A bundle of hoses, 58 mm across, lies in a steel channel and must be gripped there so that its fittings carry no pull. This part presses it from below against a fixed cap. Origin at the middle of the grip; x along the channel.

- On top: a rubber pad, 80 × 60 × 6 mm, glued on.
- Channel: 66 mm wide inside, with a flat floor.
- Below: two M8 screws come up through the floor at x = ±24 and lift the part by up to 16 mm.
- It must not creep along the channel when the bundle is pulled.
- Pull on the bundle: 2,500 N. Count on a friction of 0.5 at this pad and at an equal one under the cap.
- Under water. 60 a year.

Two pads at a friction of 0.5 need 2,500 / (2 × 0.5) = 2,500 N of clamping, or 1,250 N from each screw. A flat plate carries that. It is laser-cut from 5 mm S235, 80 × 60 mm like the pad, and has 3 mm of room on each side in the channel.

If the load is even along the pad, the plate bends most in the middle, with 5,000 N mm on a section of 250 mm³, or 20 MPa.

The underside has two round seats, 8.5 mm across and 2 mm deep, milled where the screws press. The screw ends sit in them and stop the saddle from creeping along the channel. They are blind, so no screw can reach the rubber, and the 3 mm left above each screw is sheared with only 17 MPa. The plate is painted.

The part in build123d (millimetres):

```python
"""Grip saddle. Lies on the channel's floor while the cap is bolted on. Two screws then lift it, by 16 mm at most. z = 0 is its underside."""

from build123d import *

SHEET = 5
GRIP_PAD = (80, 60, 6)
GRIP_SCREWS = (-24, 24)
GRIP_SEAT = (8.5, 2)


def rod(d, start, to, at=Plane.XY):
    return Solid.make_cylinder(d / 2, to - start, at.offset(start))


with BuildPart() as saddle:
    with BuildSketch():
        RectangleRounded(*GRIP_PAD[:2], 5)
    extrude(amount=SHEET)
    add([rod(GRIP_SEAT[0], 0, GRIP_SEAT[1], Plane((s, 0, 0))) for s in GRIP_SCREWS], mode=Mode.SUBTRACT)

result = saddle.part
```
